Forty times a year we need a soft skin for a powered prosthetic thumb. It gives the grip, and it protects the motor's leads.

Datum: the thumb tube's axis, z from the knuckle; angles run from the hinge pin's direction toward the back.
- Under it lies a smooth cylinder, 12 mm across, up to z 76, its end rounded by 5 mm. Below z 16 the tube widens into the knuckle.
- Two motor leads come out of the tube between z 41 and 47 and run back to the knuckle at 130 degrees. Their outer side is 7.35 mm from the axis.
- The pad presses on objects at z 67, with up to 50 N.

Slim is better: stay below 20 mm across and end by z 85. Sweat, splashes, and removal for service.

I mould the cover in silicone, for grip and so that it can be stretched on and pulled off. Its bore is 11.2 mm over a 12 mm core, which holds it without glue.

It runs from z 16, where the tube becomes round, to z 80, with 4 mm of rubber over the tip. The outside is 14.8 mm across at the root and swells to 16.6 mm at the pad.

The leads need a groove 1.8 mm wide that reaches 7.45 mm from the axis, up to z 47. A concentric root of 7.4 mm radius would be cut right through. So I shift the outside by 0.5 mm toward the back and 0.5 mm toward the leads' side, which leaves about 0.65 mm of silicone over them.

The palm side has two oval dimples, 6 x 2.4 mm, and a fine raised line 0.2 mm high along its middle.

CAD program (build123d, mm):

```python
"""Thumb cover."""

from build123d import *

GUSSET_Z = 16
LEAD_HOLE_D, LEAD_HOLE_Z, LEAD_GROOVE_W, LEAD_GROOVE_R = 5.8, 44.2, 1.8, 7.45  # the motor's plug passes the hole
THUMB_LEAD_BEARING = 130
STRETCH = 0.8
CORE_D = 12
THUMB_CORE_Z = 76
THUMB_COVER = [(7.4, GUSSET_Z), (7.4, 28), (7.7, 48), (8.3, 67), (7.9, 73), (5, 78.5), (0, 80)]
THUMB_COVER_SHIFT = (-0.5, 0.5)  # thicker over the leads
DIMPLE_Z, DIMPLE_L, DIMPLE_W, DIMPLE_FLOOR = (28, 47), 6, 2.4, (6.3, 6.5)
SEAM_H, SEAM_ANGLE, SEAM_END = 0.2, 5, 62  # along the middle of the thumb's cover
UP = (Align.CENTER, Align.CENTER, Align.MIN)


def cover_body(profile, arc=360):
    with BuildPart() as cover:
        with BuildSketch(Plane.YZ):
            with BuildLine():
                Spline(*profile, tangents=(Vector(profile[1]) - Vector(profile[0]), (-1, 0)))
                Polyline(profile[-1], (0, profile[0][1]), profile[0])
            make_face()
        revolve(axis=Axis.Z, revolution_arc=arc)
    return cover.part


def cover_room(top):
    """The inside of a cover: smaller than its core, so that it grips."""
    with BuildPart() as room:
        Cylinder((CORE_D - STRETCH) / 2, top, align=UP)
        fillet(room.edges().sort_by(Axis.Z)[-1], CORE_D / 2 - 1)
    return room.part


def thumb_cover_outside():
    with BuildPart() as seam:
        add(Pos(0, -SEAM_H) * Rot(0, 0, 180 - SEAM_ANGLE / 2) * cover_body(THUMB_COVER, SEAM_ANGLE))
        split(bisect_by=Plane.XY.offset(SEAM_END), keep=Keep.BOTTOM)
    with BuildPart() as cover:
        with Locations(THUMB_COVER_SHIFT):
            add(cover_body(THUMB_COVER))
            add(seam.part)
        for z, floor in zip(DIMPLE_Z, DIMPLE_FLOOR):
            with BuildSketch(Plane.XZ.offset(floor)):
                with Locations((THUMB_COVER_SHIFT[0], z)):
                    SlotOverall(DIMPLE_L, DIMPLE_W, rotation=90)
            extrude(amount=3, mode=Mode.SUBTRACT)
    return cover.part


def thumb_cover_room():
    with BuildPart() as room:
        add(cover_room(THUMB_CORE_Z))
        with Locations(Rot(0, 0, THUMB_LEAD_BEARING)):  # groove for the motor's leads
            Box(LEAD_GROOVE_R, LEAD_GROOVE_W, LEAD_HOLE_Z + LEAD_HOLE_D / 2, align=(Align.MIN, Align.CENTER, Align.MIN))
    return room.part


with BuildPart() as cover:
    add(thumb_cover_outside())
    add(thumb_cover_room(), mode=Mode.SUBTRACT)

result = cover.part
```
